- Backrest of a dining chair, and the handle by which its 7.3 kg is carried in one hand. It must lift out upward.
- Datum: centre of its front face, level with the seat's top; y up the board.
- Seat: two mortises, 114.5 by 24.5 mm, corners rounded 5, centres x = ±101. The front face bears on their front walls.
- Under the seat each side stands on a batten's web, 16 mm wide, centred on x = ±109, its top at y = -43.5 and its underside near y = -83.
- A crosswise wedge, 17.6 mm high, rests on each web. Its front face lies 21 mm behind the datum face, and it must also stop the back from lifting.
- Loads: 400 N rearward at y = 293; 200 N forward at y = 434.
- Lower end no deeper than y = -198.
- Heated rooms, 35 to 60 per cent humidity; 200 a year.

Both loads bend the board along its height, so the grain runs upright. I rout it from edge-glued pine, 24 mm thick, to suit the mortises.

Two prongs, 112 mm wide, run through the seat at full thickness. Under it each one forks over its web. The slot is 18 mm wide, 1 mm clear on each side for swelling, and its top corners are relieved so that the web's square edges fit. A groove 18 mm high and 3 mm deep across the rear takes the wedges and locks the board down. That is the weakest place: 400 × 328/(2 × 112 × 21²/6) = 8 MPa, easy for pine.

The tines end at y = -141 and -161, past the batten's underside, so they bear over its whole depth. Above the seat the board narrows to a 240 mm waist and widens to a head of about 400 mm. An oval of 108 by 68 mm takes four fingers. The outline, the arch and the hand hole have edges rounded to 5 mm.

The part in CadQuery (millimetres):

```python
"""Back."""

import math

import cadquery as cq

RIGHT, LEFT = 1, -1
PLAY = 0.1  # on each face of a close wood fit
SEAT_W = 480
BACK_T = 24
BACK_H, BACK_EDGE_R = 465, 5
NOTCH_R = 6  # the corners of the outline are round, to suit the router cutter
PRONG_X, PRONG_W, ARCH_H = 101, 112, 78
PRONG_IN, PRONG_OUT = PRONG_X - PRONG_W / 2, PRONG_X + PRONG_W / 2
HEAD = [(0, BACK_H), (180, 396), (136, 296)]
WAIST = [HEAD[-1], (120, 237), (130, 186), (148, 140), (129, 71)]
COVE = [WAIST[-1], (137, 50), (PRONG_OUT, 30)]
LOBE = [(PRONG_IN, -100), (65, -138), (91, -161)]  # under the seat, the inner tine ends in a point
OUTER_TINE_Y, OUTER_TINE_R = -141, 30  # and the outer one is round
HAND_W, HAND_H, HAND_Y = 108, 68, 339
FORK_X, FORK_W, CROTCH_Y, CROTCH_R = 109, 18, -43.5, 5
DADO_W, DADO_D = 18, 3  # the wedge lies in this groove in the prong, so the back cannot lift
BACK_WEDGE_H = DADO_W - 4 * PLAY
DADO_Y = CROTCH_Y + BACK_WEDGE_H / 2


def half_outline():
    # The right half of the board. The dome is level at the centre line
    dome_w, dome_h = HEAD[1][0], BACK_H - HEAD[1][1]
    dome_r = (dome_w**2 + dome_h**2) / (2 * dome_h)
    tines = [(PRONG_OUT, OUTER_TINE_Y), (FORK_X, OUTER_TINE_Y), (FORK_X, LOBE[-1][1]), LOBE[-1]]
    # The inner tine curves away from the straight side of the prong
    start, middle, tip = [cq.Vector(*p) for p in LOBE]
    cheek = cq.Edge.makeTangentArc(start, cq.Vector(0, -1, 0), middle)
    point = cq.Edge.makeTangentArc(middle, cheek.tangentAt(1), tip)
    arch_y = ARCH_H - PRONG_IN
    arch_mid = PRONG_IN * math.sqrt(0.5)
    outline = (
        cq.Workplane("XY")
        .moveTo(*HEAD[0])
        .radiusArc(HEAD[1], dome_r)
        .tangentArcPoint(HEAD[2], relative=False)
        .threePointArc(WAIST[1], WAIST[2])
        .tangentArcPoint(WAIST[3], relative=False)
        .tangentArcPoint(WAIST[4], relative=False)
        .threePointArc(COVE[1], COVE[2])
        .lineTo(*tines[0])
        .lineTo(*tines[1])
        .lineTo(*tines[2])
        .lineTo(*tines[3])
        .threePointArc(point.positionAt(0.5), LOBE[1])
        .threePointArc(cheek.positionAt(0.5), LOBE[0])
        .lineTo(PRONG_IN, arch_y)
        .threePointArc((arch_mid, arch_y + arch_mid), (0, ARCH_H))
        .close()
    )
    face = cq.Face.makeFromWires(outline.val())
    for corners, radius in (([HEAD[-1], WAIST[-1], COVE[-1], *tines[1:]], NOTCH_R), (tines[:1], OUTER_TINE_R)):
        face = face.fillet2D(radius, [v for v in face.Vertices() if (round(v.X), round(v.Y)) in corners])
    return face


def forks():
    # The slots that straddle the web, down from the crotch. Their corners are relieved for the web's square edges
    fork_h = CROTCH_Y - LOBE[-1][1] + FORK_W
    return (
        cq.Workplane("XY")
        .pushPoints([(side * FORK_X, CROTCH_Y - fork_h / 2) for side in (RIGHT, LEFT)])
        .rect(FORK_W, fork_h)
        .extrude(-BACK_T)
        .pushPoints([(side * FORK_X, CROTCH_Y - CROTCH_R) for side in (RIGHT, LEFT)])
        .slot2D(FORK_W + 2 * CROTCH_R, 2 * CROTCH_R)
        .extrude(-BACK_T)
    )


hand_hole = cq.Workplane("XY").center(0, HAND_Y).ellipse(HAND_W / 2, HAND_H / 2).extrude(-BACK_T)

back = (
    cq.Workplane(obj=cq.Solid.extrudeLinear(half_outline(), cq.Vector(0, 0, -BACK_T)))
    .mirror("YZ", union=True)
    .cut(hand_hole)
    .faces("|Z")
    .edges()
    .fillet(BACK_EDGE_R)
)

# Both forks, and the dado for the wedges
back = back.cut(forks())
back = back.cut(cq.Workplane("XY").box(SEAT_W, DADO_W, 2 * DADO_D).translate((0, DADO_Y, -BACK_T)))

result = back
```
